- Holds a photomultiplier tube upright over the light opening of a metal head. The tube is 22 across, 50 long and weighs 40 g; its metal shield is 23 across.
- Datum: light axis on the head's flat top, z up, mm.
- A plate 30 × 20 × 3, corners R3, lies centred on the head. Its light hole is 10 across, and it is the only hard seat.
- A foam ring 1.5 thick fits round the plate and should end up 1 thick.
- M3 threads in the head, 6 deep, at (19, −7) and (−19, 7).
- Reagent fittings lean past on both sides: keep within y ±14.5.
- The head gets warm and the tube should not. Any light leak here is counted as signal.
- Wanted: 200 a year.

Heat and light decide this part. I mill it from black ABS, which conducts little heat and needs no coating.

The block is 47 × 27 mm and 13 mm high. A pocket 2 mm deep fits over the 3 mm plate, so the block seats hard on the plate and its rim floats 1 mm above the head. That squeezes the foam by a third without letting it tilt the tube.

From above, a 23.1 mm bore takes the shield, which is bonded in. It leaves a 2 mm floor with a 14 mm hole, so the tube's face is only 5 mm from the head. The fittings on both sides limit the width, and the walls beside the bore come down to just under 2 mm.

The two screw heads sit in 7 mm deep counterbores at opposite corners, clear of the shield.

CAD program (CadQuery, mm):

```python
"""Detector adapter. It bears on the cover plate, and its rim on a gasket."""

import cadquery as cq

RETAINER = (30, 20, 3)
ADAPTER = (47, 27, 14)
ADAPTER_LIFT = 1
ADAPTER_HOLES = [(19, -7), (-19, 7)]
TUBE_SEAT = 5
SHIELD_D = 23

retainer_pocket = (
    cq.Workplane("XY")
    .rect(RETAINER[0] + 0.4, RETAINER[1] + 0.4)
    .extrude(RETAINER[2])
    .edges("|Z")
    .fillet(3.2)
)

adapter = (
    cq.Workplane("XY", origin=(0, 0, ADAPTER_LIFT))
    .rect(*ADAPTER[:2])
    .extrude(ADAPTER[2] - ADAPTER_LIFT)
    .edges("|Z")
    .fillet(3)
    .cut(retainer_pocket)
    .faces(">Z")
    .workplane(origin=(0, 0, 0))
    .cboreHole(14, SHIELD_D + 0.1, ADAPTER[2] - TUBE_SEAT)
    .faces(">Z")
    .workplane(origin=(0, 0, 0))
    .pushPoints(ADAPTER_HOLES)
    .cboreHole(3.4, 6, 7)
)

result = adapter
```
